Moving block of a camera lift, 1,000 a year. Datum: mast's rear face y = 0, centre x = 0, z = 0 amid the mast's screws.
- Mast: four M2.5 x 6 screws through 2 mm sheet, on 15 x 6 mm.
- Two 3 mm guide rods at x = ±13, y = 4.7, clamped here and parallel; they slide in bushes.
- Bush faces 45 mm apart stop the block after 33 mm.
- Nut at x = -5, y = 14, entering from the rear: 6 mm neck, 3.15 mm long, between 1 mm hexagon flanges, 8 mm across flats. It must float but not turn.
- Gearbox below: x = -11 to 1, from y = 9.5, top at z = 1.5 when lowered. Its motor starts at y = 19.5.
- Pillars at x = ±15.5, from y = 9.3.
- Switch buttons at x = 7, tips at y = 16.7, are pressed 1.4 mm rearward at both ends, at z = -1.85 lowered and 1.85 raised.
- Push 45 N; a knock puts about 1.5 N m on the mast joint.

Rods, nut and switches all take their positions from this block, so I mill it from one piece of 6061-T6 instead of joining several.

Stops 45 mm apart and 33 mm of travel make it 12 mm high. The front bar is 34 x 8 mm, short of the pillars. It has four M2.5 threads 4.8 mm deep for the mast. Each rod hole is reamed to 3.02 mm, and an M3 set screw from the front locks the rod; the mast then covers it.

Behind the bar an arm narrows to 22 mm to pass between the pillars. Over the gearbox its underside is cut up to z = 2, 0.5 mm clear. A 6.6 mm slot open to the rear takes the nut's neck, and an 8.4 mm recess below holds its flats.

Beside the fork a full-height cam ends at y = 18.1, which presses the buttons 1.4 mm. Its 30 degree ramps, 4 mm high, meet them gradually. Filleted inner corners suit the cutter.

CAD program (FreeCAD, mm):

```python
"""Lift carriage. A bar for the column and the rods, an arm with a fork for the nut, and a cam for the limit switches; the origin lies amid the column's screws"""

import math
import FreeCAD as App
import Part
from FreeCAD import Vector

SHEET = 2
PITCH = {2: 0.4, 2.5: 0.45, 3: 0.5, 4: 0.7}
PCB = 1.6
BAR_GAP = 4
LIFT_TRAVEL = 33  # from stop to stop, with 30 between the limit switches
HOOD_REAR = 33
HOOD_TOP = 50
LIFT_PILLAR_L = HOOD_TOP - SHEET
RODS = [(-13, 4.7), (13, 4.7)]
ROD_SEAT = 3.02
BUSH_FLANGE = 1.5
LEAD_IN = 0.3
SCREW_X = -5
NUT_FLANGE = 1
CARRIAGE_H = LIFT_PILLAR_L - LIFT_TRAVEL - 2 * BUSH_FLANGE
CARRIAGE_X, CARRIAGE_BAR, ARM_X, ARM_Z, ARM_CORNER = 17, 8, 11, 2, 3.5  # ARM_Z: the arm's underside, over the carriage's middle
FORK_W, FORK_Y, NUT_SEAT_W, NUT_SEAT_Y = 6.6, 13.6, 8.4, 12.6  # the nut floats 0.2 each way, and its flats keep it from turning
COLUMN_TAP = (2.5, 4.8, 1.4)
ROD_TAP = (3, 5.2, 0.8)
LIMIT_GAP = BAR_GAP
SWITCH_H = 6.5
BUTTON_H = 2.2
LIMIT_Y = HOOD_REAR - SHEET - LIMIT_GAP - PCB
BUTTON_STROKE = 1.4
CAM_X = 2.5
CAM_END_X = 4.5
CAM_RAMP = 4
CAM_ANGLE = 30
CAM_RISE = CAM_RAMP * math.tan(math.radians(CAM_ANGLE))
CAM_Y = LIMIT_Y - SWITCH_H - BUTTON_H + BUTTON_STROKE
COLUMN_SCREWS = (15, 6)


def round_corner(shape, x, y, radius):
    """Rounds the upright edge at x, y."""
    edges = [e for e in shape.Edges if math.hypot(e.CenterOfMass.x - x, e.CenterOfMass.y - y) < 1e-3]
    return shape.makeFillet(radius, edges)


def slot(width, y, height):
    """A slot for the nut, round at y and open to the rear."""
    left = Vector(SCREW_X - width / 2, y, ARM_Z)
    right = Vector(SCREW_X + width / 2, y, ARM_Z)
    back = Vector(0, CAM_Y, 0)
    end = Part.Arc(left, Vector(SCREW_X, y - width / 2, ARM_Z), right).toShape()
    sides = Part.makePolygon([right, right + back, left + back, left])
    return Part.Face(Part.Wire([end] + sides.Edges)).extrude(Vector(0, 0, height))


def drill_point(diameter):
    return diameter / 2 / math.tan(math.radians(59))


def blind_thread(d, length, beyond):
    """A tapped hole that runs along y from y = 0, drilled beyond its thread."""
    core = d - PITCH[d]
    along = Vector(0, 1, 0)
    thread = Part.makeCylinder(d / 2, length, Vector(0, 0, 0), along)
    drilled = Part.makeCylinder(core / 2, beyond, Vector(0, length, 0), along)
    point = Part.makeCone(core / 2, 0, drill_point(core), Vector(0, length + beyond, 0), along)
    return thread.fuse(drilled).fuse(point)


def row(count, pitch):
    return [(k - (count - 1) / 2) * pitch for k in range(count)]


def grid(width, height):
    return [(x, y) for x in row(2, width) for y in row(2, height)]


top = CARRIAGE_H / 2
bar = Part.makeBox(2 * CARRIAGE_X, CARRIAGE_BAR, CARRIAGE_H, Vector(-CARRIAGE_X, 0, -top))
arm = Part.makeBox(2 * ARM_X, CAM_Y - CARRIAGE_BAR, CARRIAGE_H, Vector(-ARM_X, CARRIAGE_BAR, -top))
carriage = bar.fuse(arm).removeSplitter()
for x in (-ARM_X, ARM_X):
    carriage = round_corner(carriage, x, CARRIAGE_BAR, ARM_CORNER)

# room for the gearbox
room = Part.makeBox(CARRIAGE_X + CAM_X, CAM_Y - CARRIAGE_BAR, CARRIAGE_H, Vector(-CARRIAGE_X, CARRIAGE_BAR, ARM_Z - CARRIAGE_H))
carriage = carriage.cut(round_corner(room, CAM_X, CARRIAGE_BAR, ARM_CORNER))

for width, y, height in ((NUT_SEAT_W, NUT_SEAT_Y, NUT_FLANGE), (FORK_W, FORK_Y, top)):
    carriage = carriage.cut(slot(width, y, height))

for way, start in ((-1, CAM_X), (1, CAM_END_X)):
    a = Vector(start, CAM_Y - CAM_RISE, way * top)
    b = Vector(start, CAM_Y, way * top)
    c = Vector(start, CAM_Y, way * (top - CAM_RAMP))
    ramp = Part.Face(Part.makePolygon([a, b, c, a])).extrude(Vector(ARM_X, 0, 0))
    carriage = carriage.cut(ramp)
carriage = carriage.cut(Part.makeCone(0, CAM_RISE, CAM_RAMP, Vector(CAM_END_X, CAM_Y, top - CAM_RAMP)))

for x, y in RODS:
    carriage = carriage.cut(Part.makeCylinder(ROD_SEAT / 2, CARRIAGE_H, Vector(x, y, -top)))
    carriage = carriage.cut(Part.makeCone(ROD_SEAT / 2, ROD_SEAT / 2 + LEAD_IN, LEAD_IN, Vector(x, y, top - LEAD_IN)))

for sizes, places in ((COLUMN_TAP, grid(*COLUMN_SCREWS)), (ROD_TAP, [(x, 0) for x, _ in RODS])):
    tapping = blind_thread(*sizes)
    for x, z in places:
        carriage = carriage.cut(tapping.translated(Vector(x, 0, z)))

result = carriage.removeSplitter()
Part.show(result)
```
